The electronics of a power wheelchair go into a box beam through a hatch in its floor. This part carries them and closes the hatch. Positions are (across, along) from the hatch's centre.

- Hatch: 113 x 400 mm, in a floor that is flat over 134 mm.
- The floor has M3 threads at (±62, 0), (±62, ±95) and (±62, ±190).
- A foam gasket, 3 mm thick and squeezed to 2 mm, lies between.
- Control board on press-in standoffs, 4.2 mm shank, at (±49, ±64).
- Modules with 3 mm feet, held by M3 x 6 screws from above: two motor drivers at (±44, ±165), contactor at (±28, -102), fuse at (±28, 102), small fuse at (±20, 81).
- Carries under 1 kg, takes heat from the drivers, and faces road splash.
- One per chair, 300 a year.

A flat plate does all of this, so there is nothing to bend. It is laser cut from 3 mm 5052-H32, which stands up to splash and spreads the drivers' heat.

The 3 mm is set by the module screws. An M3 x 6 screw has 3 mm left below a module's foot, and the sheet gives it six full threads without nuts that would stick out underneath.

The plate is 134 x 420 mm with 6 mm corners. That uses the full flat width of the floor and overlaps the hatch by 10.5 mm at the sides and 10 mm at the ends, enough for the gasket and a row of screws. Ten 3.4 mm clearance holes take those screws, no more than 95 mm apart along the sides. Four 4.2 mm holes receive the board's standoffs.

CAD program (build123d, mm):

```python
"""Tray."""

import math
from build123d import *

def sin(angle):
    return math.sin(math.radians(angle))


def tan(angle):
    return math.tan(math.radians(angle))


CLEAR = {3: 3.4, 4: 4.5, 5: 5.5, 6: 6.6, 8: 9, 10: 11, 12: 12.5}
TRAY_W = 134
TRAY_L = 420
TRAY_T = 3
TRAY_SCREWS = [(x, 95 * k) for x in (-62, 62) for k in range(-2, 3)]
BOARD_SCREWS = [(x, y) for x in (-49, 49) for y in (-64, 64)]
DRIVER_Y = 165
DRIVER_SCREW_X = 44
SWITCHGEAR_Y = 102
SWITCHGEAR_SCREW_X = 28
BOARD_FUSE_Y = 81
BOARD_FUSE_SCREW_X = 20


def outline(corners):
    """A face through corners (x, y). A third value rounds that corner or, if negative, chamfers it."""
    cuts = []
    for k, corner in enumerate(corners):
        p, size = Vector(*corner[:2]), corner[2] if len(corner) > 2 else 0
        a, b = ((Vector(*q[:2]) - p).normalized() for q in (corners[k - 1], corners[(k + 1) % len(corners)]))
        half = a.get_angle(b) / 2
        back = size / tan(half) if size > 0 else -size
        crown = p + (a + b).normalized() * size * (1 / sin(half) - 1) if size > 0 else None
        cuts.append((p + a * back, crown, p + b * back))
    return joined(cuts)


def joined(cuts):
    """A face from corners (start, crown or None, end) with straight lines between them."""
    if sum(p[2].cross(q[0]).Z + p[0].cross(p[2]).Z for p, q in zip(cuts, [*cuts[1:], cuts[0]])) < 0:
        cuts = [cut[::-1] for cut in cuts[::-1]]
    edges = []
    for (start, crown, end), following in zip(cuts, [*cuts[1:], cuts[0]]):
        if (end - start).length > 1e-6:
            edges.append(Edge.make_line(start, end) if crown is None else Edge.make_three_point_arc(start, crown, end))
        if (following[0] - end).length > 1e-6:
            edges.append(Edge.make_line(end, following[0]))
    return Face(Wire(edges))


def turned(profile):
    """A body of revolution about Z, from corners (r, z) as for outline."""
    with BuildPart() as part:
        with BuildSketch(Plane.XZ):
            add(outline(profile))
        revolve(axis=Axis.Z)
    return part.part


def plain(d, depth, above=0):
    return turned([(0, above), (d / 2, above), (d / 2, -depth), (0, -depth)])


def drill(tool, way, *points):
    """Cuts the hole at each point of the part that is being built; way points out of the face."""
    with Locations(*[Plane(p, z_dir=way) for p in points]):
        add(tool, mode=Mode.SUBTRACT)


Z = Vector(0, 0, 1)

with BuildPart() as tray:
    with BuildSketch():
        RectangleRounded(TRAY_W, TRAY_L, 6)
    extrude(amount=TRAY_T)
    feet = [(k * x, j * y) for x, y in ((DRIVER_SCREW_X, DRIVER_Y), (SWITCHGEAR_SCREW_X, SWITCHGEAR_Y)) for k in (-1, 1) for j in (-1, 1)]
    drill(plain(3, TRAY_T), Z, *[(x, y, TRAY_T) for x, y in feet], *[(k * BOARD_FUSE_SCREW_X, BOARD_FUSE_Y, TRAY_T) for k in (-1, 1)])
    drill(plain(CLEAR[3], TRAY_T), Z, *[(x, y, TRAY_T) for x, y in TRAY_SCREWS])
    drill(plain(4.2, TRAY_T), Z, *[(x, y, TRAY_T) for x, y in BOARD_SCREWS])

result = tray.part
```
